Design the fixed axle for the two steered wheels of a 500 kg indoor vehicle. We build 150 a year, one axle in each.

Everything is symmetric about the steering pivot's centreline. Two upright 6 mm steel cheeks carry the axle; their outer faces are 39 mm from the centreline, and their holes can suit you. Each wheel's hub begins 80 mm out and is 56 mm long. It holds two 6204 bearings (20 × 47 × 14), flush with its ends, with a spacer between their inner rings. A screw-in cap, M10 with a 16 mm shank, closes each hub and must clamp the inner rings.

The tyre's middle is 105 mm out. On a bump, one wheel can take the whole front end: 2.5 kN.

Bending settles the diameters. At the cheek the lever is 105 − 39 = 66 mm, so the moment is 165 N m. A 20 mm bar throughout would carry 210 MPa right at the weld. I make the middle 28 mm, which brings it to 77 MPa. The 20 mm bearing seat begins 25 mm from the load and carries 80 MPa, so both sections work about equally.

The step from 28 to 20 mm, 80 mm out on each side, is also the shoulder for the inner bearing. Each seat is 55.5 mm long, 0.5 short of the hub, so the cap presses on the bearing ring and not on the axle's end. The ends are tapped M10, 20 deep.

It is turned from S355, which welds readily into the cheeks and is then coated with them. The shoulders, the seats and the tapped holes are masked first: the bearings fit bare steel and won't pass over paint. Overall length is 271 mm.

The part in build123d (millimetres):

```python
"""Front axle, drawn standing: its length runs along z, and z = 0 is on the steering pivot's centreline."""

from build123d import *

FRONT_Y = 80
FRONT_HUB = 56
AXLE_THREAD = 20
UP = (0, 0, 1)
SIDES = (-1, 1)


def at(point, way=UP, x=None):
    return Plane(point, x_dir=x, z_dir=way).location


def both_sides(half):
    """An outline that is symmetric about x, from its half."""
    return [*half, *[(x, -y, *r) for x, y, *r in reversed(half) if y]]


def outline(plane, points):
    """A closed sketch; a third number rounds that corner."""
    with BuildSketch(plane) as sketch:
        Polygon(*[p[:2] for p in points], align=None)
        for x, y, *r in points:
            if r and r[0]:
                fillet(sketch.vertices().sort_by_distance((x, y, 0))[0], r[0])
    return sketch.sketch


def turned(profile, on=Location(), mode=Mode.ADD):
    """Revolves (radius, z) points about the z of a place."""
    revolve(outline(Plane(on * Plane.XZ.location), profile), Axis(on.position, Plane(on).z_dir), mode=mode)


def blind_hole(on, d, depth, pitch):
    """A thread down from a place, over its deeper tap drill."""
    core, floor = (d - pitch) / 2, -depth - 3 * pitch
    turned([(0, 0), (d / 2, 0), (d / 2, -depth), (core, -depth), (core, floor), (0, floor - 0.6 * core)], on, Mode.SUBTRACT)


end = FRONT_Y + FRONT_HUB - 0.5
with BuildPart() as axle:
    turned([(0, -end), *both_sides([(9.2, -end), (10, 0.8 - end), (10, -FRONT_Y), (14, -FRONT_Y)]), (0, end)])  # journals for 6204
    for s in SIDES:
        blind_hole(at((0, 0, s * end), (0, 0, s)), 10, AXLE_THREAD, 1.5)

result = axle.part
```
